Magnets glued to a spinning rotor need a second hold in case the glue lets go. This part wraps them.

- Rotor: three rows of eight magnets, 37.4 mm over the outside, 76.2 mm long in all. A 3 mm thick ring of the same diameter sits at each end and may carry the part.
- Each magnet is 25 × 10.4 mm, weighs 6.6 g, and has its centre of mass 17 mm from the axis.
- Speed: 5000 rpm, with constant starts and stops.
- The stator bore round it is 39 mm. Keep at least 0.4 mm of running gap, but every tenth of a millimetre between magnet and stator costs torque.
- It must not short the magnets' flux.
- It stays tight up to 120 °C, where the fit loses about 0.02 mm.
- 12,000 a year.

At 5000 rpm each magnet pulls outward with 0.0066 × 0.017 × 524² = 31 N. The sleeve must press harder than that at all times, in as little thickness as possible.

I use nearly non-magnetic 304 tube, 38 mm outside, with the bore honed to 37.34 mm. That makes the wall 0.33 mm and leaves a 0.5 mm running gap. The fit is 0.06 mm tight cold and 0.04 mm hot. Hot, the hoop stress is 0.04 / 37.4 × 190,000 = 203 MPa, which gives 3.6 MPa of pressure and over 800 N on each magnet. Cold, the stress is near 300 MPa. Soft 304 would yield at that, so the tube is lightly cold-drawn. Drawn hard, 304 would turn magnetic.

It is cut to 81 mm, so each end sits 2.4 mm onto an end ring and no edge rests on a magnet. Sawing and honing are all the shape needs.

CAD program (CadQuery, mm):

```python
"""Rotor sleeve. Pressed over rings and magnets, it bears on each magnet with some 800 N hot, against 30 N of its pull at 5000 rpm."""

import cadquery as cq

SLEEVE_PRESS = 0.06  # 0.04 of it is left when the rotor is hot
MAGNET_D = 37.4
SLEEVE_D, SLEEVE_L = 38, 81
SLEEVE_BORE = MAGNET_D - SLEEVE_PRESS

result = (
    cq.Workplane("XY", origin=(0, 0, -SLEEVE_L / 2))
    .circle(SLEEVE_D / 2)
    .circle(SLEEVE_BORE / 2)
    .extrude(SLEEVE_L)
)
```
